Two decks of a robot link are held apart by parts like this, which also locate the legs.

- Lower end: passes a 1.5 mm deck and a 1.0 mm leg flange, both with 4.5 mm reamed holes. It must hold them together by itself until the screws go in, and must not stand out below the flange.
- Upper end: the next 1.5 mm deck drops over it by hand, into a 4.5 mm reamed hole.
- Each reamed hole has a lead-in of 0.2 mm at 45° on the side where the spigot enters.
- At the robot's head the part is used upside down. The upper end then sits in a 1.0 mm flange. The lower end passes a 1.5 mm washer of 4.7 mm bore and enters a deck.
- An M3 screw runs through the middle.
- A servo horn 6.4 mm high turns between the decks with at least 0.5 mm clearance. The gap may be 7.5 mm at most.
- The next spacer stands 8 mm away, centre to centre.
- Worst squeeze beyond the screw's clamp: 170 N.
- Yearly need: 128.

The part is a spacer and a hollow dowel in one, turned from acetal rod. Acetal is easy to press into aluminium and gives a little in the tight holes.

The body is 7 mm long, which leaves the horn 0.6 mm. Its 6.5 mm diameter stays 1.5 mm from the next spacer. On the ring outside the hole's lead-in, 170 N gives about 12 MPa, which acetal bears. It will creep under the screw's clamp, so the screws need retightening.

The lower spigot is 4.54 mm in diameter, 0.04 mm over its hole, and grips deck and flange. It is 2.3 mm long against 2.5 mm of metal, so the nut's washer clamps the flange and not the spigot. The upper spigot is 4.46 mm and slides in. It is only 0.8 mm long, so that it also fits the 1 mm flange when turned over. Both tips have a 0.2 mm chamfer, and the bore is 3.2 mm for the M3 screw.

The part in CadQuery (millimetres):

```python
"""Spacer. The tight spigot is pressed through servo deck and leg and keeps them together; the next unit's board deck drops over the free one."""

import cadquery as cq

sheet = 1.0
deck_t = 1.5
dowel_bore = 4.5
lead_in = 0.2
spacer_d = 6.5
spacer_h = 7
spacer_bore = 3.2
tight_spigot_d, free_spigot_d = dowel_bore + 0.04, dowel_bore - 0.04  # hollow dowels that set the wheels parallel
tight_spigot_l, free_spigot_l = deck_t + sheet - 0.2, sheet - 0.2

spacer = (
    cq.Workplane("XY")
    .circle(spacer_d / 2)
    .extrude(spacer_h)
    .faces("<Z")
    .workplane()
    .circle(tight_spigot_d / 2)
    .extrude(tight_spigot_l)
    .faces(">Z")
    .workplane()
    .circle(free_spigot_d / 2)
    .extrude(free_spigot_l)
    .faces("<Z or >Z")
    .edges()
    .chamfer(lead_in)
    .faces(">Z")
    .workplane()
    .hole(spacer_bore)
)

result = spacer
```
